Design the moving part of a spring-loaded water valve that opens and shuts 1000 times a minute. Heights are from the valve's floor.

It closes downward on a stainless seat with a 45 degree cone, which widens from 20 mm at height 8.5 to 23 mm at height 10. Above, a plastic cage guides it in a hole that narrows from 8.3 mm at height 17.9 to 8.0 mm at height 31.5. The guide's lower end, at 17.5 mm, is a flat ring out to 12.8 mm and serves as the stop; the lift must be 4 mm. A coil spring, 14 mm inside and 16 mm outside, presses down at height 12. A fixed plug closes the space at 32.7 mm.

Shut, it holds 82 bar from above, and it must seal even when the loose guide lets it lean. Clean water to 60 °C. 30,000 a year.

A flat or conical face would leak when the poppet leans, so the sealing face is part of a ball of 15 mm radius. It meets the cone on a 21.2 mm circle at any small angle.

The disc is 24 mm across and 3.6 mm thick. As a plain plate under 82 bar it bends to 1.24 × 8.2 × 10.6² / 3.6² = 88 MPa, low for hardened steel. On top, a short tapered step centres the spring. It ends at height 13.5, so it meets the guide after exactly 4 mm.

The 7.8 mm stem runs with at least 0.2 mm of play and ends at 28 mm. Shut, it is about 10 mm deep in the guide; open, it stays 0.7 mm clear of the plug.

Stainless steel 420 resists the water and hardens to 50 HRC against the hammering. At 30,000 a year I head it cold from wire, harden it, and grind only the ball face.

The part in CadQuery (millimetres):

```python
"""Poppet."""

import cadquery as cq

LIFT = 4
SPRING_Z = 12
VALVE_GUIDE_Z = 17.5
POPPET_STEM_D = 7.8
POPPET_END = 28
POPPET_BALL = 15
SEAT = [(10, 0), (13.75, 0), (14.25, 0.5), (14.25, 3.4), (16.15, 3.4), (16.15, 6), (13.1, 6), (13.1, 8), (13.5, 8), (13.5, 9), (12.9, 10), (11.5, 10), (10, 8.5)]
POPPET_CENTRE = SEAT[-1][1] - SEAT[-1][0] + POPPET_BALL * 2**0.5  # of its spherical face, which shuts on the seat's 45 degree cone even if it leans
POPPET = [(0, 8.4), (12, 8.4), (12, SPRING_Z), (6.9, SPRING_Z), (6.4, VALVE_GUIDE_Z - LIFT), (POPPET_STEM_D / 2, VALVE_GUIDE_Z - LIFT), (POPPET_STEM_D / 2, POPPET_END - 0.8), (3.3, POPPET_END), (0, POPPET_END)]

# the circle where the stem meets its shoulder
stem_root = cq.selectors.BoxSelector(
    (-POPPET_STEM_D / 2 - 0.1, -POPPET_STEM_D / 2 - 0.1, VALVE_GUIDE_Z - LIFT - 0.1),
    (POPPET_STEM_D / 2 + 0.1, POPPET_STEM_D / 2 + 0.1, VALVE_GUIDE_Z - LIFT + 0.1),
    boundingbox=True,
)

poppet = (
    cq.Workplane("XZ")
    .polyline(POPPET)
    .close()
    .revolve(360, (0, 0, 0), (0, 1, 0))
    .edges(stem_root)
    .fillet(0.4)
    .intersect(cq.Workplane("XY", origin=(0, 0, POPPET_CENTRE)).sphere(POPPET_BALL))
)

result = poppet
```
